This part closes the underside of a self-moving chessboard and carries everything inside it. Datum: middle of the floor's inside face; x right, y back, z up.

- A wooden frame, 540 mm square outside, ends at z = 26.5. Follow its outline without bearing on it.
- M3 threads above the floor take screws from below. Frame blocks: (±70, ±250), (±250, ±190). Metal chassis: (0, -186), (0, 14), (0, 214), (±188, -125), (±188, 237). Controller, on hexagon standoffs 5.5 mm across flats: x = -177.5 and -105, y = -249.5 and -156.5. Battery: (94.5, -224.5), (179.5, -224.5).
- Front access: 12 x 11.4 mm button at x = -165, z = 4.5; barrel plug at x = -144, z = 5.5, in a socket 9 mm wide from z = 1 to 12; USB-C plug at x = -124, z = 10.4, in a socket 8.9 x 3.3 mm. Both sockets reach through to the wall's outer face.
- The chassis is aluminium; allow for 25 K of temperature change.
- It encloses a lithium battery: UL 94 V-0.
- 1,000 a year, with little money for tooling.

A shallow tub over half a metre wide, at 1,000 a year, suits vacuum forming: the tool is one raised form. I use 2.5 mm ABS V0, which meets the flame rating.

The walls lean 7 degrees to release from the tool, and the outside floor edge has a 5 mm radius, so the sheet is not drawn thin over a sharp corner. At the top the sheet turns out into a flange, trimmed to 540 mm square. It follows the frame's outline and stiffens the rim. Its top lies at z = 25.7, 0.8 mm under the wood, so the frame rests on its blocks only.

ABS grows about 67 millionths per kelvin more than aluminium: 302 mm x 25 K x 0.000067 = 0.5 mm at the farthest chassis screw. Seventeen of the 21 floor holes are therefore 5.5 mm, which lets the sheet float 0.75 mm each way round a 4 mm shoulder. All 21 and the three front openings are routed after forming.

The four holes under the controller are 4.5 mm. The button has 0.5 mm each side in its 13 mm opening, so 0.75 mm of float would let it bind, and the 5.5 mm standoffs would catch the edge of a 5.5 mm hole by their corners only. The smaller holes leave 0.25 mm of float, and the sheet outgrows the circuit board by only 59 mm x 25 K x 0.000075 = 0.1 mm there.

The model, in FreeCAD:

```python
"""Tray. z = 0 is the table under its 2 mm feet, 4.5 mm below the brief's datum."""

import math
import FreeCAD as App
import Part
from FreeCAD import Vector

BODY = 540
WALL_Z, WALL_T = 31, 10
WALL_IN = BODY / 2 - WALL_T
FIXING_AT, FIXING_SCREW = (70, 190), 10  # along the front and back, along the sides; screw from the wall
FOOT_H = 2
TRAY_T, TRAY_W, TRAY_DRAFT, RIM_GAP = 2.5, 519, 7, 0.8
TRAY_CORNER_R, TRAY_EDGE_R, TRAY_RIM_R = 7, 5, 2.5
FLOOR = FOOT_H + TRAY_T
FLOOR_HOLE, CONTROL_FLOOR_HOLE = 5.5, 4.5  # closer under the controller: its button must not bind, and its standoffs must bear
SWITCH_X, JACK_X, USB_X = -165, -144, -124
CONTROL_STAND, CONTROL_T = 12, 1.6
CONTROL_Z = FLOOR + CONTROL_STAND  # the controller hangs parts-down from this level
USB_Z = CONTROL_Z - 1.65
SWITCH_HOLE_W, SWITCH_HOLE_TOP = 13, 15.8
JACK_HOLE, JACK_HOLE_Z, USB_HOLE = (10.5, 12), CONTROL_Z - 5.7, (10, 4.4)
PORT_R, PORT_BACK = 1.7, 254.5  # corner radius of the cutter
SETBACK = 14  # the chassis's middle screw lies this far behind the middle of the tray
ARM_Y = (-125, 237)
BED_SCREWS = [(0, SETBACK + y) for y in (-200, 0, 200)] + [(x, y) for x in (-188, 188) for y in ARM_Y]
CONTROL_AT = (-135, -204.5)
CONTROL_HOLES = [(x, y) for x in (-30, 42.5) for y in (-45, 48)]
PACK_AT = (137, -224.5)
COVER_SCREW = 42.5


def rounded_rectangle(width, height, radius, z=0):
    """A wire about the z axis; a radius of half the height makes it a slot."""
    x, y = width / 2 - radius, height / 2 - radius
    centres = [(x, y), (-x, y), (-x, -y), (x, -y)]
    arcs = [
        Part.makeCircle(radius, Vector(cx, cy, z), Vector(0, 0, 1), 90 * k, 90 * (k + 1))
        for k, (cx, cy) in enumerate(centres)
    ]
    edges = []
    for k, arc in enumerate(arcs):
        edges.append(arc)
        start = arc.valueAt(arc.LastParameter)
        following = arcs[(k + 1) % 4]
        end = following.valueAt(following.FirstParameter)
        if start.distanceToPoint(end) > 1e-6:
            edges.append(Part.makeLine(start, end))
    return Part.Wire(edges)


def tray_skin(inset):
    """All that lies within the tray's skin, `inset` in from its outside; it runs out past the rim."""
    slope, lean = math.tan(math.radians(TRAY_DRAFT)), math.cos(math.radians(TRAY_DRAFT))
    bottom, rim = FOOT_H + inset, WALL_Z - RIM_GAP - TRAY_T + inset
    half = TRAY_W / 2 + inset * slope - inset / lean
    corner = TRAY_CORNER_R + half - TRAY_W / 2
    spread = (rim - bottom) * slope
    low = rounded_rectangle(2 * half, 2 * half, corner, bottom)
    high = rounded_rectangle(2 * (half + spread), 2 * (half + spread), corner + spread, rim)
    skin = Part.makeLoft([low, high], True, True)
    side = BODY + 20
    skin = skin.fuse(Part.makeBox(side, side, 10, Vector(-side / 2, -side / 2, rim))).removeSplitter()
    skin = skin.makeFillet(TRAY_EDGE_R - inset, [e for e in skin.Edges if abs(e.CenterOfMass.z - bottom) < 1e-3])
    return skin.makeFillet(
        TRAY_RIM_R + inset,
        [e for e in skin.Edges if abs(e.CenterOfMass.z - rim) < 1e-3 and e.Length < BODY],
    )


def port(x, z, width, height, radius):
    face = Part.Face(rounded_rectangle(width, height, radius))
    face.Placement = App.Placement(Vector(x, -PORT_BACK, z), App.Rotation(Vector(1, 0, 0), 90))
    return face.extrude(Vector(0, PORT_BACK - BODY / 2, 0))


def from_below(points, diameter):
    return [Part.makeCylinder(diameter / 2, 2 * TRAY_T, Vector(x, y, FOOT_H)) for x, y in points]


SIDES = [App.Placement(Vector(), App.Rotation(Vector(0, 0, 1), turn)) for turn in (0, 90, 180, 270)]
FIXINGS = [
    side * App.Placement(Vector(way * FIXING_AT[k % 2], -WALL_IN, FLOOR), App.Rotation())
    for k, side in enumerate(SIDES)
    for way in (-1, 1)
]
CONTROL = App.Placement(Vector(*CONTROL_AT, CONTROL_Z + CONTROL_T), App.Rotation(Vector(0, 1, 0), 180))


def plan(points):
    return [(p.x, p.y) for p in points]


def floor_screws():
    """Up through the tray: seven into the chassis, eight into the frame's blocks."""
    return BED_SCREWS + plan([f.multVec(Vector(0, FIXING_SCREW, 0)) for f in FIXINGS])


def control_screws():
    """Four more, into the controller's standoffs."""
    return plan([CONTROL.multVec(Vector(x, y, 0)) for x, y in CONTROL_HOLES])


def floor_bolts():
    """Longer ones with nuts, through the battery cover's ears."""
    return [(PACK_AT[0] + way * COVER_SCREW, PACK_AT[1]) for way in (-1, 1)]


outside, inside = tray_skin(0), tray_skin(TRAY_T)
tray = outside.cut(inside)
tray = tray.common(Part.makeBox(BODY, BODY, WALL_Z + 1, Vector(-BODY / 2, -BODY / 2, 0)))
ports = [
    port(SWITCH_X, 0, SWITCH_HOLE_W, 2 * SWITCH_HOLE_TOP, PORT_R),
    port(JACK_X, JACK_HOLE_Z, *JACK_HOLE, PORT_R),
    port(USB_X, USB_Z, *USB_HOLE, USB_HOLE[1] / 2),
]
holes = from_below(floor_screws() + floor_bolts(), FLOOR_HOLE)
holes += from_below(control_screws(), CONTROL_FLOOR_HOLE)
tray = tray.cut(ports + holes).removeSplitter()

result = tray
Part.show(result)
```
